This plate joins a slewing drive's turning ring to the beam that carries a glass pane. With the ring's axis as datum and the beam's length as 0°, the ring offers M12 threads every 30° on a 200 mm circle, and two 10 mm dowels at 15° and 195° whose spacing may be 0.5 mm out. The beam is 76 mm wide, 57 mm of it flat between rounded corners, and lies across the middle of the outer face under a saddle 90 mm wide, which six M10 screws pull down on the centreline at 45, 110 and 165 mm each side. A rotary union's 40 mm spindle with 36 mm flats comes through the centre and must be turned along, but not guided. From each flat a vacuum tee with a 16 mm stem leads out through a 20 mm hole in the saddle's side. The drive gives up to 3.5 kN m; the pane weighs 5.9 kN, 210 mm out from the ring. One goes in each of 150 machines a year.

The plate is a disc of 116 mm radius over the ring, with two arms out to 190 mm for the beam's outer screws. It is laser-cut S355, 12.7 mm thick, which gives the M10 threads over a diameter of depth. An upright pane tries to roll the beam off with 5.9 × 0.21 = 1.2 kN m; over half the beam's flat, 28.6 mm, that is 43 kN, or 7.2 kN a screw.

Of the ring's threads only 60°, 90° and 120° on each side are used. Their centres lie at least 86 mm from the centreline, clear of the saddle.

If the screws slipped, the dowels would take 3,500 / 0.2 = 17.5 kN each. One has a reamed hole. The other has a milled slot, 10 mm wide and 11 mm long, pointing at the first: it forgives the spacing, yet its sides still take the torque.

The central window clears the spindle by 0.6 mm all round, so that its flats can be driven without forcing its bearing. The spindle turns 4.3° before they touch. In 20 mm holes its tees would meet the saddle at 2.6°, and the vacuum fittings would drive it. The saddle's designer is therefore asked to open those holes to 25 mm: the tees then have 5.7°, and the flats touch first.

CAD program (build123d, mm):

```python
"""Hub flange."""

import math
from build123d import *

T13 = 12.7
DOWEL = (10, 24)
DOWEL_SLOT = 11  # the second dowel of a pair lies in a slot of its own width, which takes up 0.5 each way in their spacing
CLEAR = {3: 3.4, 4: 4.5, 5: 5.5, 6: 6.6, 8: 9, 10: 11, 12: 13.5, 16: 17.5, 20: 22}
SLEW_RING_PCD = 200
SLEW_RING_ANGLES = (-30, 0, 30, 150, 180, 210)
RING_DOWELS = (15, 195)
SADDLE_HALF = 190
SADDLE_BOLTS = (-165, -110, -45, 45, 110, 165)
UNION_SPINDLE = 40
UNION_FLATS = 36
UNION_PLAY = 0.6


def polar(radius, angle, centre=(0, 0)):
    return centre[0] + radius * math.cos(math.radians(angle)), centre[1] + radius * math.sin(math.radians(angle))


def circle_of(diameter, angles, centre=(0, 0)):
    return [polar(diameter / 2, a, centre) for a in angles]


def outline(corners, radius=0, mode=Mode.ADD):
    """Draws an outline anticlockwise through corners (x, y), rounded by radius, and round circles (x, y, r); a negative r is a bay."""
    spots = [(Vector(c[0], c[1]), c[2] if len(c) > 2 else 0) for c in corners]
    runs = []
    for (a, ra), (b, rb) in zip(spots, spots[1:] + spots[:1]):
        out = (b - a).normalized().rotate(Axis.Z, -math.degrees(math.acos((ra - rb) / (b - a).length)))
        runs.append((a + out * ra, b + out * rb))
    edges = []
    for (start, end), (following, _) in zip(runs, runs[1:] + runs[:1]):
        edges.append(Edge.make_line(start, end))
        if (following - end).length > 1e-6:
            edges.append(Edge.make_tangent_arc(end, (end - start).normalized(), following))
    face = Face(Wire(edges))
    sharp = [v for v in face.vertices() if any(r == 0 and (Vector(v) - p).length < 1e-6 for p, r in spots)]
    face = face.fillet_2d(radius, sharp) if radius and sharp else face
    add(face if face.normal_at().Z > 0 else -face, mode=mode)


def holes(diameter, spots):
    with Locations(*[tuple(spot) for spot in spots]):
        Circle(diameter / 2, mode=Mode.SUBTRACT)


def dowel_seats(diameter, angles, centre=(0, 0)):
    """A round hole for the first of two opposite dowels, and for the second a slot that points at it."""
    first, second = circle_of(diameter, angles, centre)
    holes(DOWEL[0], [first])
    with Locations(second):
        SlotOverall(DOWEL_SLOT, DOWEL[0], rotation=angles[0], mode=Mode.SUBTRACT)


HUB_SCREW_ANGLES = [a + 90 for a in SLEW_RING_ANGLES]

with BuildPart() as flange:
    with BuildSketch():
        outline([(0, 0, 116), (10 - SADDLE_HALF, 42, 10), (10 - SADDLE_HALF, -42, 10), (0, 0, 116), (SADDLE_HALF - 10, -42, 10), (SADDLE_HALF - 10, 42, 10)])
        holes(CLEAR[12], circle_of(SLEW_RING_PCD, HUB_SCREW_ANGLES))
        holes(10, [(x, 0) for x in SADDLE_BOLTS])
        dowel_seats(SLEW_RING_PCD, RING_DOWELS)
        RectangleRounded(UNION_SPINDLE + 2 * UNION_PLAY, UNION_FLATS + 2 * UNION_PLAY, 2, mode=Mode.SUBTRACT)  # drives the rotary union by its flats, without guiding it
    extrude(amount=T13)

result = flange.part
```
